The robot's upper body is closed at the rear by one removable cover. Heights are measured from its foot, along a body that leans back 8 degrees; depths are from the seam with the front cover. At that seam the body is 376 mm wide at the foot, 328 at 226 mm and 404 at 624 mm, where a shoulder cap begins that reaches 135 mm back. The foot stands on a shelf about 210 mm deep. A fixed panel with sockets and switches needs an opening of 160 x 330 mm with 14 mm corners, centred 420 mm up. Four M4 threads in that panel's rim lie 50 mm either side, at 244 and 596 mm. A cradle for a 170 g handset, 60 mm wide, is glued on 118 mm round from the middle at 514 mm. People lean on the shoulder. Disinfectant daily; 100 a year.

A large curved cover at this volume is a job for formed sheet: 3.5 mm ABS, trimmed and painted. The mould pulls straight back. For that the sides still slope by 3 degrees where they meet the seam, and the narrow waist is no undercut in that direction.

Depth falls from 185 mm at the foot to 150 at the waist and 135 at the top, where the rim comes under the cap, so a leaning hand presses the two together.

The big opening lets the panel stay on the robot with all its wires. Once the handset is unplugged, four screws free the cover and no lead holds it. Their holes sit 11 mm above and below the opening, close to the edge that needs holding. The edge also stops about 7 mm short of the cradle.

The part in build123d (millimetres):

```python
"""Torso back."""

import functools
import math
from build123d import *

WALL = 3.5  # formed ABS shells
SEAM = 0.6
WAIST_Z, TORSO_H = 226, 624
TORSO_ROWS = [
    (0, (0, 188, (208, 1500, 80, 480, 3), (185, 400, 120, 240, 3))),
    (WAIST_Z, (0, 164, (128, 1500, 72, 300, 3), (150, 400, 105, 160, 3))),
    (TORSO_H, (0, 202, (134, 1500, 102, 200, 3), (135, 700, 100, 150, 3))),
]
CONSOLE_W = 160
CONSOLE_Z = 420
CONSOLE_H = 330
CONSOLE_R = 14
BACK_SCREW = (50, 11)
CLEAR = {3: 3.4, 4: 4.5, 5: 5.5, 6: 6.6, 8: 9}
LEAD_IN = 0.5
SIDES = (-1, 1)
Y = Vector(0, 1, 0)
Z = Vector(0, 0, 1)
HIGH = (Align.CENTER, Align.CENTER, Align.MAX)
CUT = Mode.SUBTRACT


def polar(r, degrees):
    return r * math.cos(math.radians(degrees)), r * math.sin(math.radians(degrees))


def facing(at, way, x_dir=None):
    return Location(Plane(origin=at, x_dir=x_dir, z_dir=way))


def plain(at, d, depth, along=-Z):
    """A drilled through hole."""
    return dict(at=Vector(at), along=Vector(along), d=d, depth=depth, through=True)


def drill(holes):
    for h in holes:
        with Locations(facing(h["at"] - h["along"], -h["along"])):
            Cylinder(h["d"] / 2, h["depth"] + 1 + h["through"], align=HIGH, mode=CUT)
            if h.get("lead"):
                with Locations((0, 0, -1)):
                    Cone(h["d"] / 2, h["d"] / 2 + LEAD_IN, LEAD_IN, align=HIGH, mode=CUT)
            if "pitch" in h and not h["through"]:
                Cylinder((h["d"] - h["pitch"]) / 2, h["depth"] + 1 + 3 * h["pitch"], align=HIGH, mode=CUT)


def block(x, y, z, mode=Mode.ADD):
    """A box between pairs of coordinates."""
    with Locations((sum(x) / 2, sum(y) / 2, sum(z) / 2)):
        Box(abs(x[1] - x[0]), abs(y[1] - y[0]), abs(z[1] - z[0]), mode=mode)


def quarter(half, deep, face, corner=None, side=None, draft=0):
    """Tangent arcs (x, y, radius, from, to) from the middle of a face round to the widest line."""
    first = (0, deep - face)
    if corner is None:
        side = (half**2 + first[1] ** 2 - face**2) / (2 * (half - face))
        turn = math.degrees(math.atan2(side - half, first[1]))
        return [(*first, face, 0, turn), (half - side, 0, side, turn, 90)]
    last = (half - polar(side, draft)[0], -polar(side, draft)[1])
    apart, way = math.dist(first, last), math.degrees(math.atan2(last[1] - first[1], last[0]))
    swing = math.degrees(math.acos((apart**2 + (face - corner) ** 2 - (side - corner) ** 2) / (2 * apart * (face - corner))))
    middle = max(((polar(face - corner, way + k * swing)[0], first[1] + polar(face - corner, way + k * swing)[1]) for k in SIDES), key=sum)
    a, b = (math.degrees(math.atan2(middle[0] - c[0], middle[1] - c[1])) for c in (first, last))
    return [(*first, face, 0, a), (*middle, corner, a, b), (*last, side, b, 90 - draft)]


def arcs(plan):
    """The plan's +x half, from nose to back; an angle is that of the outward normal, from -y."""
    y, half, front, rear = plan
    return [(cx, y - cy, r, a, b) for cx, cy, r, a, b in quarter(half, *front)] + [(cx, y + cy, r, 180 - b, 180 - a) for cx, cy, r, a, b in quarter(half, *rear)[::-1]]


def on_arc(arc, angle, out=0, z=0):
    return Vector(arc[0] + polar(arc[2] + out, angle)[1], arc[1] - polar(arc[2] + out, angle)[0], z)


def outline(plan, z, out=0):
    half = arcs(plan)
    nose, back = half[0], half[-1]
    ring = [(-x, y, r, -b, -a) for x, y, r, a, b in half[-2:0:-1]] + [(*nose[:3], -nose[4], nose[4])] + half[1:-1] + [(*back[:4], 360 - back[3])]
    ends = [(on_arc(p, p[4], out, z) + on_arc(q, q[3], out, z)) / 2 for p, q in zip(ring[-1:] + ring, ring)]
    return Wire([Edge.make_three_point_arc(a, on_arc(arc, (arc[3] + arc[4]) / 2, out, z), b) for arc, a, b in zip(ring, ends, ends[1:] + ends[:1])])


def surface(solid, at, way):
    """Where a line leaves the solid going that way, and the normal there."""
    return max(solid.find_intersection_points(Axis(at, way)), key=lambda hit: hit[0].dot(Vector(way)))


@functools.cache
def torso_body(inset=0):
    return Solid.make_loft([outline(plan, z, -inset) for z, plan in TORSO_ROWS], True)


BACK_SCREWS = [(i * BACK_SCREW[0], CONSOLE_Z + j * (CONSOLE_H / 2 + BACK_SCREW[1])) for i in SIDES for j in SIDES]
BACK_SCREW_FRAMES = [facing(*surface(torso_body(), (x, 0, z), Y)) for x, z in BACK_SCREWS]


def through_wall(frames, d):
    return [plain(frame.position + Plane(frame).z_dir, d, WALL + 1, -Plane(frame).z_dir) for frame in frames]


BACK_HOLES = through_wall(BACK_SCREW_FRAMES, CLEAR[4])


def torso_half(side):
    shell = (torso_body() - torso_body(WALL)).solid()
    with BuildPart() as half:
        add(shell)
        block((-250, 250), (side * SEAM / 2, side * 250), (SEAM, TORSO_H - SEAM), Mode.INTERSECT)
    return half.part


half = torso_half(1)
with BuildPart() as back:
    add(half)
    with BuildSketch(Plane.XZ), Locations((0, CONSOLE_Z)):
        RectangleRounded(CONSOLE_W, CONSOLE_H, CONSOLE_R)
    extrude(amount=-250, mode=CUT)
    drill(BACK_HOLES)

result = back.part
```
